This is the housing of a motorised ball valve that regulates one rack's coolant. Distances are from the ball's centre, along the pipe unless stated.

- Behind, at 40 mm: the flat 64 mm face of a shut-off valve, four M5 tapped holes on a 55 mm circle, at 45° to the vertical.
- Ahead, at 55 mm: a flow meter's flat face; its G1 1/4 nut is tightened to 80 N·m. O-ring 28 × 2 mm.
- Inside: ball 38 mm with 24 mm bore; seat 33.2 mm, backed at 18 mm; port disc 26.8 mm to 22 mm, with a 4.5 mm peg 10.8 mm above the axis, ending at 25 mm.
- The ball enters from behind. An M45 × 1.5 plug with a 38.8 mm spigot follows, its shoulder at 31 mm.
- Above: a 12 mm stem in a 14 × 8 mm bush topping out at 38 mm; an ISO 5211 F03 actuator at 56 mm. The stem enters from inside: its 16 mm collar bears upward on a 1 mm washer, whose top is at 22.4 mm, and two O-rings 10 × 1.5 mm seal it below the bush. A 16 mm driver joins it to the actuator.
- Glycol coolant, 30 bar without yielding; 28 N·m bending.
- 3,000 a year.

A barrel, flange, neck and pad in one piece, 3,000 times a year, suits investment casting in 316. Seats, threads and joint faces are then machined.

The ball room is 39 mm and the barrel 45 mm, leaving 3 mm of wall: 3 × 39 / (2 × 3) = 20 MPa at 30 bar. The plug's larger thread lies inside the 64 mm flange, where there is metal for it. The flange's root radius is only 0.6 mm, so M5 cap heads sit flat beside the barrel.

Tightening the meter's nut to 80 N·m would twist the flange screws, so the barrel has flats 41 mm apart for a second spanner. They start 20 mm ahead of the ball's centre, past the wide ball room.

The 24 mm neck ends in a 38 mm square pad with the actuator's 25 mm register. A cored keyway of 5 mm takes the disc's peg and sets its angle. The meter's O-ring lies in a 1.5 mm deep groove in the nose.

The model, in CadQuery:

```python
"""Control body."""

from math import sqrt
import cadquery as cq

ISOLATION_AT = 120
CONTROL_AT = 185
PORT = 24
CAVITY_D, CAVITY_END, POCKET_D, POCKET_FLOOR = 39, 14, 33.4, 18
M45 = 45
M45_RELIEF_D = 45.4
M45_RELIEF_W = 2.65
RETAINER_HEAD = 9
STEM_BORE = 12.5
COLLAR_AT = 19.4
COLLAR_T = 2
WASHER_T = 1
RECESS_D = 16.6
BUSH_D = 14
BUSH_L = 8
BUSH_TOP = 38
RECESS_TOP, BUSH_AT = COLLAR_AT + COLLAR_T + WASHER_T, BUSH_TOP - BUSH_L
DISC_ROOM_D = 27
DISC_ROOM_END = 22.2
PEG_Y = 10.8
KEYWAY_D = 5
KEYWAY_END = 25.6
FACE_GROOVE_D, FACE_GROOVE_BORE, FACE_GLAND = 32, 26.6, 1.5  # flanges and unions close metal to metal on an O-ring 28 x 2
BODY_D = 64
ISOLATION_END = 25
FLANGE_T, SCREW_CIRCLE = 12, 55  # four M5 screws hold each body to the one before it
BARREL_D, BARREL_END, NOSE_END, NECK_BLEND, ROOT_R = 45, 34, 55, 3, 0.6
BARREL_AF, BARREL_FLATS_AT = 41, 20  # for a second spanner
CONTROL_NECK_D, PAD_TOP, ACTUATOR_PAD, ACTUATOR_PAD_T = 24, 56, 38, 6
ACTUATOR_CIRCLE = 36
REGISTER_D = 25
REGISTER_DEPTH = 2.5
DRIVE_ROOM_D = 17
M5_CLEAR = 5.5
CONTROL_FACE = ISOLATION_AT + ISOLATION_END - CONTROL_AT
G114 = 41.91
G114_L = 16
RELIEF_D = 38.4
RELIEF_W = 5


def section(*points):
    """Half the section of a round piece, from (diameter, z) corners."""
    return cq.Workplane("XZ").polyline([(d / 2, z) for d, z in points]).close()


def four_on(circle):
    return [(x * circle / sqrt(8), y * circle / sqrt(8)) for x, y in ((1, 1), (-1, 1), (-1, -1), (1, -1))]


def cavity(face):
    """The ball's room, from the retainer's shoulder with a lead-in for its O-ring to the floor of the seat's pocket."""
    shoulder = face + RETAINER_HEAD
    return [(CAVITY_D + 1.2, shoulder), (CAVITY_D, shoulder + 1.5), (CAVITY_D, CAVITY_END), (POCKET_D, CAVITY_END), (POCKET_D, POCKET_FLOOR)]


def mouth(face):
    """The retainer's thread, M45 x 1.5, and its relief."""
    shoulder = face + RETAINER_HEAD
    return [(M45, face), (M45, shoulder - M45_RELIEF_W), (M45_RELIEF_D, shoulder - M45_RELIEF_W), (M45_RELIEF_D, shoulder)]


def nose(end):
    """A male G1 1/4 end with its relief, from the face back."""
    return [(RELIEF_D, end), (G114, end - 1.75), (G114, end - G114_L), (RELIEF_D, end - G114_L), (RELIEF_D, end - G114_L - RELIEF_W)]


def make_face_groove(z):
    return cq.Workplane("XY", origin=(0, 0, z)).circle(FACE_GROOVE_D / 2).circle(FACE_GROOVE_BORE / 2).extrude(FACE_GLAND)


def make_stem_way():
    """Along y: the recess for the stem's collar, a 30 degree lead-in and the bore for its O-rings, and the seat of its bush."""
    way = section((0, 0), (RECESS_D, 0), (RECESS_D, RECESS_TOP), (STEM_BORE + 1, RECESS_TOP), (STEM_BORE, RECESS_TOP + 0.87),
                  (STEM_BORE, BUSH_AT - 0.5), (BUSH_D - 0.5, BUSH_AT - 0.5), (BUSH_D - 0.5, BUSH_AT), (BUSH_D, BUSH_AT), (BUSH_D, BUSH_TOP), (0, BUSH_TOP))
    return way.revolve(360, (0, 0), (0, 1)).rotate((0, 0, 0), (1, 0, 0), -90)


def make_necked(barrel_d, start, end, neck_d, neck_top):
    """A valve's barrel along z, with a neck along y blended into it."""
    neck = cq.Workplane("ZX").circle(neck_d / 2).extrude(neck_top)
    return (
        cq.Workplane("XY", origin=(0, 0, start))
        .circle(barrel_d / 2)
        .extrude(end - start)
        .union(neck)
        .edges("%BSPLINE")
        .fillet(NECK_BLEND)
    )


CONTROL_INSIDE = [*cavity(CONTROL_FACE), (DISC_ROOM_D, POCKET_FLOOR), (DISC_ROOM_D, DISC_ROOM_END), (PORT, DISC_ROOM_END)]


def make_keyway():
    """Takes the disc's peg."""
    return cq.Workplane("XY").center(0, PEG_Y).circle(KEYWAY_D / 2).extrude(KEYWAY_END)


def is_root(edge):
    """The neck's edge at the pad and the barrel's at the flange."""
    if edge.geomType() != "CIRCLE":
        return False
    diameter = 2 * edge.radius()
    return abs(diameter - CONTROL_NECK_D) < 0.01 or (abs(diameter - BARREL_D) < 0.01 and edge.Center().z < 0)


def make_control_outside(stock=0):
    """Barrel, neck, flange and pad, with that much stock on the faces that are cut."""
    flange = (
        cq.Workplane("XY", origin=(0, 0, CONTROL_FACE - stock))
        .circle(BODY_D / 2 + stock)
        .extrude(FLANGE_T + stock)
    )
    pad = (
        cq.Workplane("ZX", origin=(0, PAD_TOP - ACTUATOR_PAD_T, 0))
        .rect(ACTUATOR_PAD, ACTUATOR_PAD)
        .extrude(ACTUATOR_PAD_T + stock)
        .edges("|Y")
        .fillet(6)
    )
    flats = (
        cq.Workplane("XZ")
        .pushPoints([(side * (BARREL_AF + BARREL_D) / 2, BARREL_FLATS_AT + BARREL_D / 2) for side in (1, -1)])
        .rect(BARREL_D, BARREL_D)
        .extrude(BARREL_D, both=True)
        .edges("|Y")
        .fillet(1.5)
    )
    return (
        make_necked(BARREL_D, CONTROL_FACE, BARREL_END + stock, CONTROL_NECK_D, PAD_TOP)
        .union(flange)
        .union(pad)
        .edges()
        .filter(is_root)
        .fillet(ROOT_R)
        .cut(flats)
    )


nose_end = section((0, NOSE_END), *nose(NOSE_END), (0, BARREL_END)).revolve(360, (0, 0), (0, 1))
inside = section(
    (0, CONTROL_FACE), *mouth(CONTROL_FACE), *CONTROL_INSIDE, (PORT, NOSE_END), (0, NOSE_END)
).revolve(360, (0, 0), (0, 1))

body = (
    make_control_outside()
    .union(nose_end)
    .cut(inside)
    .cut(make_stem_way())
    .cut(make_keyway())
    .cut(make_face_groove(NOSE_END - FACE_GLAND))
)

pad_face = cq.Workplane("ZX", origin=(0, PAD_TOP, 0))
flange_back = cq.Workplane("XY", origin=(0, 0, CONTROL_FACE + FLANGE_T))

result = (
    body.copyWorkplane(pad_face)
    .pushPoints([(0, 0)])
    .cboreHole(DRIVE_ROOM_D, REGISTER_D, REGISTER_DEPTH, PAD_TOP - BUSH_TOP)
    .copyWorkplane(pad_face)
    .pushPoints(four_on(ACTUATOR_CIRCLE))
    .hole(M5_CLEAR, ACTUATOR_PAD_T)
    .copyWorkplane(flange_back)
    .pushPoints(four_on(SCREW_CIRCLE))
    .hole(M5_CLEAR, FLANGE_T)
)
```
